Hold down a 4.4 kg battery pack in a floor robot. The pack is 210 mm across the robot, 140 along it and 80 high. It lies on a 2 mm tray whose lips stop it sideways only, so your part has to stop it fore and aft as well as keep it down.

From the pack's centre, four M4 screws pass through the tray into the deck at ±45 across and ±85 along. The tray ends at ±95 along. An 8 mm foam pad goes on top of the pack and should end up squeezed by about a third. A collision throws the pack forward with 410 N. Crews change packs on site. 20 a year.

A webbing strap would hold the pack down but let it slide forward, so this is a stiff hat of 2 mm 5052 that boxes in its front, top and rear. It is laser-cut and folded four times.

The inside is 142 mm long, 1 mm clear of the pack at each end. Its roof stands 85.4 mm above the tray, which leaves 5.4 mm for the 8 mm foam and so takes up the pack's height tolerance.

The hat is 150 mm wide because its front leg takes the collision. With 410 N acting at half the pack's height, the root sees 16.4 N m on a modulus of 100 mm³, or 164 MPa. That is under the yield of about 190 even if the roof and rear leg don't help. The feet reach the tray's ends, and the four screws hold strap and tray together, so one set comes out to free the pack.

The model, in CadQuery:

```python
"""Battery strap. z = 0 lies on the tray."""

import cadquery as cq

SHEET, BEND_R = 2, 2  # the sheet's thickness and its inside bend radius
BATTERY = (210, 140, 80)
TRAY_PLAY = 1
TRAY_L = 190
STRAP_W = 150
STRAP_GAP = 5.4
STRAP_SCREWS = [(x, y) for x in (45, -45) for y in (85, -85)]
CLEAR = 4.5  # M4

half, top = BATTERY[1] / 2 + TRAY_PLAY, BATTERY[2] + STRAP_GAP
outer = half + SHEET


def is_inside_bend(edge):
    c = edge.Center()
    return abs(c.y) < outer + 0.1 and SHEET - 0.1 < c.z < top + 0.1


def is_outside_bend(edge):
    c = edge.Center()
    return abs(c.y) < outer + 0.1 and (c.z < 0.1 or c.z > top + SHEET - 0.1)


strap = (
    cq.Workplane("YZ")
    .polyline(
        [
            (-TRAY_L / 2, 0),
            (-half, 0),
            (-half, top),
            (half, top),
            (half, 0),
            (TRAY_L / 2, 0),
            (TRAY_L / 2, SHEET),
            (outer, SHEET),
            (outer, top + SHEET),
            (-outer, top + SHEET),
            (-outer, SHEET),
            (-TRAY_L / 2, SHEET),
        ]
    )
    .close()
    .extrude(STRAP_W / 2, both=True)
)
strap = strap.edges("|X").filter(is_inside_bend).fillet(BEND_R)
strap = strap.edges("|X").filter(is_outside_bend).fillet(BEND_R + SHEET)

screw_holes = cq.Workplane("XY").pushPoints(STRAP_SCREWS).circle(CLEAR / 2).extrude(SHEET)

result = strap.cut(screw_holes)
```
